- Shell of a robot's shoulder joint, and the root of its upper arm. Datum: the joint's axis, at the face of the neighbour that turns against it; z points into the shell.
- Turning neighbour: keep 1 mm clear of it.
- Reducer, put in from that side: flange 146 mm across with its back at z = 16, body 127 mm behind it, sixteen M5 screws on a 137 mm circle.
- Motor, brake and a 108 mm circuit board follow, up to z = 134.
- Arm tube: axis square to the joint at z = 74. It begins 82 mm out, 138 mm outside and 131 mm inside over 44 mm, with eight radial M5 screws 91 mm out. Cables pass into it.
- Snap cap: seats at z = 144, in a 137 mm bore. Its barbs need a groove 7 to 9.5 mm deep in.
- Load: 290 N m lasting, 480 N m peak.
- Outside: within 170 mm across, save toward the tube. 1,000 a year.

The hollow is about 145 mm wide in the middle, wider than the 127 mm bore at one end and the 137 mm bore at the other. Only a lost core can form that, so this is a sand casting in A356, machined where something seats.

The barrel has 5 mm walls, thinned to 3.4 mm at the cap's groove, and narrows in one curve from 159 to 144 mm. Behind the reducer's flange stands a ring 16 mm thick, which gives the M5 screws full threads and takes the torque into the wall.

The tube slides over a spigot, 42 mm long with a 120 mm bore. Its 5.5 mm wall holds the radial screws and leaves the cables a wide way through. At 480 N m it sees 480 N m / 65 cm³ = 7.4 N/mm², and about three times that, 22 N/mm², at the edges of the screw holes. A356 bears that well: even as cast it yields only near 80 N/mm².

The open end is bored to 137 mm, with a groove 0.8 mm deep for the cap's barbs. The front edge starts at z = 1, clear of the turning neighbour.

The part in CadQuery (millimetres):

```python
"""Shoulder housing. The barrel at the root of the upper arm, with a spigot for the tube."""

import math
import cadquery as cq

LEAD_IN = 0.5
GAP = 1
SPIGOT_L = 42

# The outside of a joint, and the tube end that meets it
seam_d, middle_d, end_d = 159, 155, 144
branch_z, cap_z = 74, 144
wall = 5
tube_d, tube_from = 138, 82
cuff_to = 102
tube_screws = 8

# A strain wave unit with its crossed roller bearing
body_d = 127
flange_d = 146
flange_z = 16  # its back, which seats in the housing
pcd = 137
case_m = 5
case_screws = 16
ring_t = 16  # of the housing, behind the flange

CAP_GROOVE = (7, 9.5)
CAP_GROOVE_DEEP = 0.8
CAP_SEAT_L = 8

spigot_d = tube_d - 7
spigot_bore = spigot_d - 11
cap_seat_d = end_d - 7
recess_d = flange_d + 1.5
floor_z = flange_z + ring_t
tube_screw_s = tube_from + (cuff_to - tube_from) / 2 - 1
tip, spigot = tube_from + SPIGOT_L, spigot_d / 2 - 0.04


def barrel_r(z):
    """The barrel narrows along one curve from its seam to its cap."""
    known = [(0, seam_d), (branch_z, middle_d), (cap_z, end_d)]
    return sum(d / 2 * math.prod((z - other) / (at - other) for other, _ in known if other != at) for at, d in known)


def barrel_arc(z0, z1, grow=0):
    return [(barrel_r(z) + grow, z) for z in (z0, (z0 + z1) / 2, z1)]


def turned(outline):
    """Revolves (radius, z) corners about z."""
    return cq.Workplane("XZ").polyline(outline).close().revolve(360, (0, 0), (0, 1))


# The barrel and its branch
start, middle, end = barrel_arc(GAP, cap_z)
barrel = (
    cq.Workplane("XZ")
    .moveTo(0, GAP)
    .lineTo(*start)
    .threePointArc(middle, end)
    .lineTo(0, cap_z)
    .close()
    .revolve(360, (0, 0), (0, 1))
)
branch = (
    cq.Workplane("YZ", origin=(0, 0, branch_z))
    .circle(tube_d / 2)
    .extrude(tube_from)
    .union(
        cq.Workplane("YZ", origin=(0, 0, branch_z))
        .circle(spigot)
        .extrude(tip)
        .faces(">X")
        .chamfer(1)
    )
)

# The hollow of a barrel and its branch
seat = cap_seat_d / 2 - 0.2
start, middle, end = barrel_arc(floor_z + 3, cap_z - CAP_SEAT_L - 4, -wall)
hollow = (
    cq.Workplane("XZ")
    .moveTo(0, floor_z)
    .lineTo(barrel_r(floor_z) - wall - 3, floor_z)
    .lineTo(*start)
    .threePointArc(middle, end)
    .lineTo(seat, cap_z - CAP_SEAT_L)
    .lineTo(seat, cap_z)
    .lineTo(0, cap_z)
    .close()
    .revolve(360, (0, 0), (0, 1))
)
room = (
    cq.Workplane("YZ", origin=(0, 0, branch_z))
    .circle(spigot_bore / 2)
    .extrude(tip)
    .cut(cq.Workplane("XY").circle(seam_d / 2 - 1).extrude(floor_z + 0.5))
    .union(hollow)
)

# The seat of the gear, with its screws
bore = body_d / 2
motor_end = turned([
    (0, 0),
    (recess_d / 2, 0),
    (recess_d / 2, flange_z),
    (bore + LEAD_IN, flange_z),
    (bore, flange_z + LEAD_IN),
    (bore, floor_z + 1),
    (0, floor_z + 1),
])
case_holes = (
    cq.Workplane("XY", origin=(0, 0, flange_z - 1))
    .polarArray(pcd / 2, 180 / case_screws, 360, case_screws)
    .circle(case_m / 2)
    .extrude(ring_t + 1)
)

# The seat of a cap with the groove for its barbs
r, (near, far) = cap_seat_d / 2, CAP_GROOVE
cap_end = turned([
    (0, 0),
    (r + LEAD_IN, 0),
    (r, -LEAD_IN),
    (r, -near),
    (r + CAP_GROOVE_DEEP, -near),
    (r + CAP_GROOVE_DEEP, -far),
    (r, -far),
    (r, -CAP_SEAT_L - 4),
    (0, -CAP_SEAT_L - 4),
]).translate((0, 0, cap_z))

housing = barrel.union(branch).cut(room).cut(motor_end).cut(case_holes).cut(cap_end)

# The tube's screws, around the spigot
spigot_hole = (
    cq.Workplane("XY", origin=(tube_screw_s, 0, branch_z + spigot_d / 2 - 7))
    .circle(5 / 2)
    .extrude(7 + 1)
)
for k in range(tube_screws):
    angle = (k + 0.5) * 360 / tube_screws
    housing = housing.cut(spigot_hole.rotate((0, 0, branch_z), (1, 0, branch_z), angle))

result = housing
```
